Sixth from the root in a survey aircraft's tapered wing, this rib holds the skins to shape where the chord is 232 mm and the section 12 % thick, and carries about 13 N of lift in a 4 g pull-out. Measured back from the front end of the chord line, a 16 mm spar tube passes at 83.5 mm, 6.3 mm above that line; stringers of 3 x 5 mm lie under the upper skin at 56, 108 and 141 mm and the lower skin at 42 and 89 mm, those at 141 and 89 mm on their flat side. A solid strip forms the nose, its flat back 10 mm high, about 5.5 mm behind the datum at mid-height and leaning 12° forward at the top, and a spar strip ahead of the aileron has its front face 48.6 mm from the trailing edge, leaning 4° aft at the top. No leads pass, mass matters, and the count is 60 a year.

The load is small, so the rib needs accuracy more than strength. Birch plywood of 3 mm, cut by laser, gives the outline and all openings in one pass. The same piece, turned over, serves the other wing.

The spar hole is 16.3 mm and the stringer notches 3.3 x 5.3 mm, so tube and strips slide in with room for glue. The hole leaves about 5.5 mm of wood above it. Below, the notch at 89 mm comes within about 2 mm of it. That is the narrowest place, and an upright stringer there would leave only about 0.6 mm.

Two slots lighten the plate, one 10 mm wide near the nose and one 13 mm wide behind the spar. They keep about 4.5 mm to the upper and lower edges. Nose and tail are cut off straight, at the slant of their strips' faces, to butt against them.

The model, in OpenSCAD:

```openscad
// Middle rib.
//
// x counts forward and y up; the front end of the rib's chord line lies at x = -41.5, y = 9.6.

$fn = 96;
ARC_STEPS = 12;  // in each bend of the outline

PLAY = 0.3;  // of tabs, tubes and plugs that are bonded into cut or sintered holes; a jig lines them up
PLY = 3;
ROOT_Y = 93;
TIP_Y = 1090;
// slopes per mm of span
ROOT_CHORD = 295;
TAPER = 0.088;
SWEEP = 0.058;
DIHEDRAL = 0.012;
WING_Z = 1;
SKIN = 0.8;  // face grain along the span
FOIL = [[100, 0], [69, 6.1], [53, 7.85], [40, 8.6], [29, 8.6], [19.5, 7.8], [11, 6.25], [4, 3.85], [-1.3, -0.9],
        [4.8, -2.9], [12, -3.5], [24, -3.5], [100, 0]];  // corners between the bends, % of chord: 12 % thick, 3 % camber
NOSE_CORNER = 8;
NOSE_STRIP = 10;
RIB_Y = 805;  // inboard face
STRINGER = [3, 5];  // spruce: width and depth
// for each the flat that it lies under, % of chord, and whether it lies on its side to clear tubes and servo
LONG_STRINGERS = [[4, 24.25, false], [2, 46.5, false], [1, 61, true], [10, 18, false], [11, 38.5, true]];
RIB_SLOTS = [[5.5, 15.5], [48.5, 58]];  // % of chord
SPAR_D = 16;
SPAR_X = -125;
SPAR_Z = 9.5;
SPAR_RISE = 0.009;
HINGE_GAP = 0.6;
FALSE_SPAR_W = 8;
AILERON_CHORD = 40;

function unit(v) = v / norm(v);
function angle_between(a, b) = acos(a * b / (norm(a) * norm(b)));
function in_rib(v) = [v.x, v.z];

// The corners of the section inside the skins, from the trailing edge over the top and back underneath.
function wing_corners(y) =
    let (span = y - ROOT_Y, chord = ROOT_CHORD - TAPER * span)
    [for (f = FOIL) [-SWEEP * span - chord * f[0] / 100, y, WING_Z + DIHEDRAL * span + chord * f[1] / 100]];

root = wing_corners(ROOT_Y);
tip = wing_corners(TIP_Y);

// Each corner is rounded by the largest radius for which the tip has room.
function wing_radius(i) =
    let (a = tip[i] - tip[i - 1], b = tip[i + 1] - tip[i])
    floor((min(norm(a), norm(b)) / 2 - SKIN) / tan(angle_between(a, b) / 2));

// The rounded corner i of the section p.
function bend(p, i) =
    let (corner = in_rib(p[i]),
         w0 = unit(corner - in_rib(p[i - 1])),
         w1 = unit(in_rib(p[i + 1]) - corner),
         n0 = [-w0.y, w0.x],
         r = wing_radius(i),
         turn = angle_between(w0, w1),
         centre = corner - w0 * r * tan(turn / 2) - n0 * r,
         start = atan2(n0.y, n0.x))
    [for (j = [0:ARC_STEPS]) let (a = start - turn * j / ARC_STEPS) centre + r * [cos(a), sin(a)]];

// Outward from the flat between corners k and k + 1.
function wing_normal(k) = unit(cross(root[k + 1] - root[k], tip[k] - root[k]));

// The point at that share of the chord on the flat between corners k and k + 1.
function on_flat(k, percent, y) =
    let (p = wing_corners(y))
    p[k] + (p[k + 1] - p[k]) * (percent - FOIL[k][0]) / (FOIL[k + 1][0] - FOIL[k][0]);

// Bottom and top of a rib at x.
function wing_depth(x, y) =
    let (p = wing_corners(y),
         z = [for (i = [0:len(p) - 2])
                 let (a = p[i], b = p[i + 1])
                 if (min(a.x, b.x) <= x && x < max(a.x, b.x))
                     a.z + (b.z - a.z) * (x - a.x) / (b.x - a.x)])
    [min(z), max(z)];

y = RIB_Y + PLY;
corners = wing_corners(y);
chord = ROOT_CHORD - TAPER * (y - ROOT_Y);
back = HINGE_GAP + FALSE_SPAR_W;
NOSE_ANGLE = 90 - angle_between(wing_normal(NOSE_CORNER - 1), wing_normal(NOSE_CORNER)) / 2;

// The strip between two distances ahead of a corner, square to the direction forward.
module strip(corner, forward, x0, x1) {
    f = unit(forward);
    slant = norm(in_rib(f));
    translate(in_rib(corners[corner]))
        rotate(atan2(f.z, f.x))
            translate([x0 / slant, -20])
                square([(x1 - x0) / slant, 40]);
}

module outline() {
    difference() {
        polygon([in_rib(corners[0]), for (i = [1:len(FOIL) - 2]) each bend(corners, i)]);
        // nose strip
        strip(NOSE_CORNER, wing_normal(NOSE_CORNER - 1) + wing_normal(NOSE_CORNER),
              -NOSE_STRIP * cos(NOSE_ANGLE) - 0.05, 10);
        // aileron and false spar
        strip(0, -wing_normal(0) - wing_normal(len(FOIL) - 2),
              -20, AILERON_CHORD + back + 0.05);
    }
}

module stringer_notch(k, percent, flat) {
    along = on_flat(k, percent, TIP_Y) - on_flat(k, percent, ROOT_Y);
    normal = wing_normal(k);
    side = flat ? normal : cross(normal, along);
    middle = on_flat(k, percent, y - PLY / 2) - normal * STRINGER[flat ? 0 : 1] / 2;
    translate(in_rib(middle))
        rotate(atan2(side.z, side.x))
            square([STRINGER[0] + PLAY, STRINGER[1] + PLAY], center = true);
}

module rib_slot(slot) {
    x0 = corners[0].x + chord * (1 - slot[1] / 100) + 4;
    x1 = corners[0].x + chord * (1 - slot[0] / 100) - 4;
    d0 = wing_depth(x0, y);
    d1 = wing_depth(x1, y);
    width = round(min(x1 - x0 + 6, d0[1] - d0[0] - 9, d1[1] - d1[0] - 9));
    hull() {
        translate([x0 + width / 2 - 4, (d0[0] + d0[1]) / 2]) circle(d = width);
        translate([x1 - width / 2 + 4, (d1[0] + d1[1]) / 2]) circle(d = width);
    }
}

linear_extrude(PLY)
    difference() {
        outline();
        translate([SPAR_X, SPAR_Z + SPAR_RISE * (y - PLY / 2 - ROOT_Y)])
            circle(d = SPAR_D + PLAY);
        for (run = LONG_STRINGERS)
            stringer_notch(run[0], run[1], run[2]);
        for (slot = RIB_SLOTS)
            rib_slot(slot);
    }
```
